A relay coil's fine wire cannot take the tug of a connecting lead, so at each of its two ends a small terminal has to join wire to lead and pass any pull into the coil's plastic cheek. The cheek is 1.8 mm thick with a 1.05 mm hole; measured from its winding side, where nothing may stick out into the turns, an earthed frame leg stands at 4.6 mm and must stay insulated at 500 V. Outside the cheek the terminal takes two turns of a 0.35 mm wire skein and an AWG 26 lead, both soldered, and carries 24 V/214 ohms = 0.11 A at up to 100 °C and through 75 g shocks. With two per coil, 40,000 are used a year.

Current hardly matters here: 0.11 A through a 1.1 mm pin is about 0.1 A/mm². Grip, soldering and length decide the shape.

The pin is cold headed from brass C260 wire, which is ductile enough for the head and knurl, and silvered so that solder wets it. Its foot tapers to 0.8 mm to find the 1.05 mm hole. The next 1.5 mm is knurled, and the crests bite into the plastic. The foot ends flush with the winding side.

Between cheek and head, 1.6 mm of shank stays clear. Two turns of skein take 0.7 mm of it, leaving room beside them for the lead. The head is 1.7 mm across, 0.3 mm beyond the shank all round, and keeps both from slipping off before they are soldered.

With its 0.4 mm head the pin is 3.8 mm long, which leaves 4.6 - 3.8 = 0.8 mm of air to the frame for the 500 V test.

The part in build123d (millimetres):

```python
"""Coil pin. Only the crests of its knurl bite into the terminal cheek; its head keeps the wrapped wires on."""

from build123d import *

COIL_PIN_D = 1.1
COIL_PIN_L = 3.4
COIL_PIN_HEAD_D = 1.7
COIL_PIN_HEAD_H = 0.4


def coil_pin_profile():
    shank, head, top = COIL_PIN_D / 2, COIL_PIN_HEAD_D / 2, COIL_PIN_L + COIL_PIN_HEAD_H
    return [(0, 0), (shank - 0.15, 0), (shank, 0.3), (shank, COIL_PIN_L), (head, COIL_PIN_L), (head, top), (0, top)]


profile = coil_pin_profile()

with BuildPart() as piece:
    with BuildSketch(Plane.XZ):
        Polygon(*profile, align=None)
    revolve(axis=Axis.Z)

result = piece.part
```
